- Job: the cylindrical middle of a lying 50 litre air tank, which also carries the pumps, wheels and handle.
- Datum: mid-length, on the axis.
- Ends: two dished ends, 310 mm outside, butt-welded on. Their rims enter 8.9 mm and are made to suit the bore. Together they hold over 10 litres; the whole tank needs at least 45.
- Top: a 16 mm riser tube, 236 mm forward. Its 40 mm collar lies inside the shell and reaches 255.5 mm forward.
- Bottom: a drain boss with a 17.7 mm spigot, 88 mm forward.
- Right side, seen from the front, 42° above horizontal: two inlet stubs, 128 mm forward and 77 mm rearward. Their slanting bores open 18 x 24 mm.
- Pressure: 8.8 bar at most in use, 12 bar at proof; wet air inside.
- Mass matters, as one person wheels the product.
- Quantity: 20,000 a year.

Proof pressure and weight settle the wall. In 2.5 mm S235 steel the hoop stress at 12 bar is 1.2 x 152.5 / 2.5 = 73 MPa, against a yield of 235 MPa. The rest is left for the port edges and welds.

The length is 536 mm. Half of that is 268 mm, so an end's rim stops at 259.1 mm and clears the riser's collar by 3.6 mm. The shell alone holds 39 litres, which the ends bring to at least 49.

The sheet is pierced flat, sheared, rolled and seam welded. All four ports lie at the top, bottom or right, so the seam goes on the left. The riser's hole is 16.3 mm and the drain's 18 mm, each 0.3 mm over its neighbour to locate it for welding. The inlet holes are 14 mm, so they open inside the stubs' bores with at least 2 mm to spare all round.

The part in FreeCAD (millimetres):

```python
"""Tank shell."""

from math import sqrt
import FreeCAD as App
import Part
from FreeCAD import Vector

TANK_R = 155
SHELL_L = 536
WALL = 2.5
DRAIN_HOLE = 18
DRAIN_Y = -88
SPIGOT_PLAY = 0.3
RISER_Y = -236
RISER_D = 16
STUB_BORE = 18
STUB_Y = -63
STUB_Z = 104
PUMP_Y = (-65, 140)
Z = Vector(0, 0, 1)
SHELL_PORTS = [(RISER_D + SPIGOT_PLAY, RISER_Y, Z), (DRAIN_HOLE, DRAIN_Y, -Z),
               *[(STUB_BORE - 4, y + STUB_Y, Vector(sqrt(TANK_R ** 2 - STUB_Z ** 2), 0, STUB_Z)) for y in PUMP_Y]]


start = Vector(0, -SHELL_L / 2, 0)
axis = Vector(0, 1, 0)
shell = Part.makeCylinder(TANK_R, SHELL_L, start, axis).cut(
    Part.makeCylinder(TANK_R - WALL, SHELL_L, start, axis)
)
for d, y, way in SHELL_PORTS:
    port = Part.makeCylinder(d / 2, TANK_R + 1, Vector(0, y, 0), way)
    shell = shell.cut(port)

result = shell
Part.show(result)
```
